- Carries 33 N m at peak, at 1,600 rpm, from a gear in a robot's elbow to a mitre pinion at its wrist. A 16 mm shaft turns inside it.
- x runs from the elbow axis to the wrist. Thrust bearings of the inner shaft leave room from 9 to 986 mm.
- Outside: gear hub, 30 mm bore, 13 to 31; roller bearing, 30 mm bore, 31 to 44; a surrounding tube of 34 mm bore, 45 to 312; a lip seal for 32 mm, near 405; two ball bearings, 30 mm bore, 949 to 967; mitre pinion, 30 mm bore, from 968.
- Inside: two needle bearings, 22 × 16 mm, within 64 mm of each end; a bush, 19.8 mm across, at 498.
- The gear and roller bearing go on by hand, in the robot.
- 400 a year.

The seal and the surrounding tube fix the outside at 32 mm, with 1 mm to spare all round. Both ends step down to 30 mm, and the steps at 44 and 949 mm locate the bearings.

The bore is 20 mm, opened to 22 for 64 mm at each end for the needle bearings. With the inner shaft's weight, about 5.4 kg/m, the first whirl lies near 4,500 rpm over a 920 mm span.

The elbow end is ground 0.02 mm under size, so gear and bearing slide on and are bonded. A circlip groove keeps the gear there. The wrist end is 30.01 mm, for rings pressed on at the bench.

Each end has a keyseat only 2.5 mm deep, which leaves 1.5 mm of wall over the needle bearings. The low key bears 33,000 / 15 / (1.5 × 15) = 98 N/mm².

An M4 thread at 498 mm holds the bush.

It is drawn 42CrMo4 tube, turned and bored at both ends, then ground all along.

The model, in CadQuery:

```python
"""Bend tube. It lies along z here: z is the brief's x, from the same zero at the elbow axis."""

import cadquery as cq

FORE = 1025
PLAY = 0.04
FIT = 0.01
PRESS = 0.02
BOND = 0.02                                     # play of a ring or hub that retaining compound holds, where warmth would undo a press fit or nothing could back the press up

KEY_W, KEY_H, KEY_L, KEY_SUNK = 6, 4, 18, 2.5
BEARINGS = {"NU1006": (30, 55, 13), "6906": (30, 47, 9)}
SEALS = {"R": (32, 45, 7)}
T_GEAR_X = 4
TAIL_X = 31
HUB_L = 19
T_HUB_D = 26
B_JOURNAL = 30
SHIM = 1                                        # chosen on assembly: one sets each mitre pair's backlash, and one the inner shaft's end float
B_PINION = (30, 10, 26, 57, 42)
T_MITRE = (20, 8, 15, 15 + HUB_L, T_HUB_D)
GROOVE_D, GROOVE_START, GROOVE_W = 28.6, TAIL_X - 18 - 1.6, 1.6
THRUST, RACE_T = (16, 29, 2), 1                 # needle cage NTB1629 between two races AS1629, at each end of the bend tube
THRUST_L, T_SHOULDERS = THRUST[2] + 2 * RACE_T, (T_GEAR_X, FORE - T_MITRE[3])
B_TUBE_X, B_TUBE_D, B_TUBE_BORE = (T_SHOULDERS[0] + SHIM + THRUST_L + PLAY, T_SHOULDERS[1] - SHIM - THRUST_L), SEALS["R"][0], 20
B_SHOULDERS = TAIL_X + BEARINGS["NU1006"][2], FORE - B_PINION[3] - SHIM - 2 * BEARINGS["6906"][2]
NEEDLE, NEEDLE_DEPTH = (THRUST[0], 22, 16), 64
STEADY_X = round(sum(B_TUBE_X) / 2)
STEADY_D, STEADY_DEPTH = 4, 8


def keyseat(start, way):
    """A keyseat on +x, from start toward way. It runs out at its shaft's end, where the square end lies under a washer or circlip."""
    half, tail, nose = KEY_W / 2, start - way * KEY_W, start + way * KEY_L
    return (
        cq.Workplane("YZ", origin=(B_JOURNAL / 2 - KEY_SUNK, 0, 0))
        .moveTo(-half, tail)
        .lineTo(half, tail)
        .lineTo(half, nose - way * half)
        .threePointArc((0, nose), (-half, nose - way * half))
        .close()
        .extrude(KEY_SUNK + KEY_H)
    )


B_SEAT_R, B_TAIL_R, NEEDLE_R = (B_JOURNAL + FIT) / 2, (B_JOURNAL - BOND) / 2, (NEEDLE[1] - PRESS) / 2
B_TUBE = [(NEEDLE_R + 0.3, B_TUBE_X[0]), (B_TAIL_R - 0.3, B_TUBE_X[0]), (B_TAIL_R, B_TUBE_X[0] + 0.6), (B_TAIL_R, B_SHOULDERS[0]), (B_TUBE_D / 2 - 0.4, B_SHOULDERS[0]), (B_TUBE_D / 2, B_SHOULDERS[0] + 1.5),
          (B_TUBE_D / 2, B_SHOULDERS[1]), (B_SEAT_R, B_SHOULDERS[1]), (B_SEAT_R, B_TUBE_X[1] - 1), (B_SEAT_R - 0.5, B_TUBE_X[1]), (NEEDLE_R + 0.3, B_TUBE_X[1]), (NEEDLE_R, B_TUBE_X[1] - 0.6),
          (NEEDLE_R, B_TUBE_X[1] - NEEDLE_DEPTH), (B_TUBE_BORE / 2, B_TUBE_X[1] - NEEDLE_DEPTH), (B_TUBE_BORE / 2, B_TUBE_X[0] + NEEDLE_DEPTH), (NEEDLE_R, B_TUBE_X[0] + NEEDLE_DEPTH), (NEEDLE_R, B_TUBE_X[0] + 0.6)]

groove = cq.Workplane("XY", origin=(0, 0, GROOVE_START)).circle((B_JOURNAL + 1) / 2).circle(GROOVE_D / 2).extrude(GROOVE_W)
steady_tap = cq.Workplane("YZ", origin=(B_TUBE_D / 2, 0, STEADY_X)).circle(STEADY_D / 2).extrude(-STEADY_DEPTH)

result = (
    cq.Workplane("XZ")
    .polyline(B_TUBE)
    .close()
    .revolve(360, (0, 0), (0, 1))
    .cut(groove)
    .cut(steady_tap)
    .cut(keyseat(GROOVE_START + GROOVE_W, 1))
    .cut(keyseat(B_TUBE_X[1], -1))
)
```
